This is the rear plate of a suction gripper for 15 kg cartons, 20 a year, and it should be light. Positions are from the tool axis, y up. A hub behind it has a 29.8 mm pilot, four M6 threads on a 50 mm circle at 45° and a 6 mm dowel at y 25, and takes 50 N m. Stiff side frames stand 210 mm apart and hold each long edge with M3 screws at y 30, -68, -167 and -265. In front sit four air manifolds at x ±54, y -37 and -199, each on two M4 screws, one above the other, 34 mm apart. Behind sit four ejectors at x ±24 and ±88, on M3 screws at y -127 and -243, and an air splitter on M4 screws at x ±49, y -72. Two 6 mm tubes must pass from back to front just above the ejectors.

A flat part with many holes at 20 a year is laser work. I cut it from 6061 and tap it afterwards. It is 210 mm wide and runs from y 50 to -285, which leaves 20 mm beyond the end screws.

The thickness is 6 mm because the side frames screw into its edges: an M3 thread there keeps about 1.5 mm of metal on each side. It also gives the M4 threads for manifolds and splitter enough depth without nuts.

A 30 mm hole centres the hub, and a reamed 6 mm hole takes its dowel. The tubes pass through a window 184 x 22 mm at y -90 to -112. It leaves only 13 mm of plate at each edge, but the side frames are screwed on above and below it and carry the bending past. Five smaller windows take out weight where nothing is mounted.

The model, in FreeCAD:

```python
"""Back plate. z runs along the tool axis from the tool flange's face to the front; the plate's rear face lies at z 36."""

import math
import FreeCAD as App
import Part
from FreeCAD import Vector

SIDES = (1, -1)
PITCH = {2.5: 0.45, 3: 0.5, 4: 0.7, 5: 0.8, 6: 1, 8: 1.25, 10: 1.5, 12: 1.75, 16: 2, 20: 1.5}
TAP_DRILL = {2.5: 2.05, 3: 2.5, 4: 3.3, 5: 4.2, 6: 5, 8: 6.8, 10: 8.5, 12: 10.2, 16: 14, 20: 18.5}
CLEARANCE = {2.5: 2.9, 3: 3.4, 4: 4.5, 5: 5.5, 6: 6.6, 8: 9, 10: 11, 12: 13.5, 16: 17.5}
DRILL_POINT = 0.3               # height of a 118 degree point, in diameters


def circle_of(count, diameter, start=0):
    """Points on a bolt circle."""
    angles = [math.radians(start + 360 * k / count) for k in range(count)]
    return [Vector(diameter / 2 * math.cos(a), diameter / 2 * math.sin(a), 0) for a in angles]


def grid(xs, ys):
    return [Vector(x, y, 0) for x in xs for y in ys]


def tapped(at, direction, m, thread):
    """A tapped blind hole that enters at a point and runs against the direction."""
    r, depth = TAP_DRILL[m] / 2, thread + 3 * PITCH[m]
    profile = [(0, 0.01), (m / 2, 0.01), (m / 2, -thread), (r, -thread), (r, -depth), (0, -depth - DRILL_POINT * 2 * r), (0, 0.01)]
    face = Part.Face(Part.makePolygon([Vector(u, 0, v) for u, v in profile]))
    tool = face.revolve(Vector(0, 0, 0), Vector(0, 0, 1), 360)
    tool.Placement = App.Placement(at, App.Rotation(Vector(0, 0, 1), direction))
    return tool


FLANGE_CIRCLE = 50
FLANGE_SCREWS, FLANGE_DOWEL = circle_of(4, FLANGE_CIRCLE, start=45), Vector(0, FLANGE_CIRCLE / 2, 0)

UNIT_EAR = 14

HAND_X = 105
HAND_TOP = 50
HAND_BOTTOM = -285
HAND_PLATE_T = 6
BACK_Z = 36
CUP_PITCH = 54
CUP_ROWS = [17 - k * CUP_PITCH for k in range(6)]
ZONES = grid((-CUP_PITCH, CUP_PITCH), (CUP_ROWS[1], CUP_ROWS[4]))       # six cups, a manifold and an ejector each
MANIFOLD_SCREWS = grid([0], (-17, 17))
EJECTORS = grid((88, 24, -24, -88), [-185])
EJECTOR_L = 104
EJECTOR_SCREWS = grid([0], (-EJECTOR_L / 2 - 6, EJECTOR_L / 2 + 6))
TUBE_WINDOW = (-92, 92, -112, -90)
SPLITTER_AT = Vector(0, -72, 0)
SPLITTER_L = 84
SPLITTER_SCREWS = grid([side * (SPLITTER_L + UNIT_EAR) / 2 for side in SIDES], [0])
TRUSS_SCREW_YS = [HAND_BOTTOM + 20 + k * (HAND_TOP - HAND_BOTTOM - 40) / 3 for k in range(4)]
HUB_PILOT = 30


def punch(places, d):
    """Round holes through the plate."""
    return [Part.makeCylinder(d / 2, HAND_PLATE_T + 2, Vector(at.x, at.y, BACK_Z - 1)) for at in places]


def window(u0, u1, v0, v1, corner):
    """A window through the plate, with rounded corners."""
    box = Part.makeBox(u1 - u0, v1 - v0, HAND_PLATE_T + 2, Vector(u0, v0, BACK_Z - 1))
    return box.makeFillet(corner, [e for e in box.Edges if e.BoundBox.ZLength > 1])


def edge_holes(z):
    return [tapped(Vector(side * HAND_X, y, z + HAND_PLATE_T / 2), Vector(side, 0, 0), 3, 8) for side in SIDES for y in TRUSS_SCREW_YS]


def make_back_plate():
    plate = Part.makeBox(2 * HAND_X, HAND_TOP - HAND_BOTTOM, HAND_PLATE_T, Vector(-HAND_X, HAND_BOTTOM, BACK_Z))
    windows = (TUBE_WINDOW, (-92, -10, -275, -256), (10, 92, -275, -256), (-14, 14, -240, -135), (-95, -76, -60, 10), (76, 95, -60, 10))
    tools = [window(*sides, 6) for sides in windows]
    tools += punch(FLANGE_SCREWS, CLEARANCE[6])
    tools += punch([Vector(0, 0, 0)], HUB_PILOT)
    tools += edge_holes(BACK_Z)
    tools += punch([zone + at for zone in ZONES for at in MANIFOLD_SCREWS], 4)
    tools += punch([ejector + at for ejector in EJECTORS for at in EJECTOR_SCREWS], 3)
    tools += punch([SPLITTER_AT + at for at in SPLITTER_SCREWS], 4)
    tools += punch([FLANGE_DOWEL], 6)
    return plate.cut(tools)


result = make_back_plate()
Part.show(result)
```
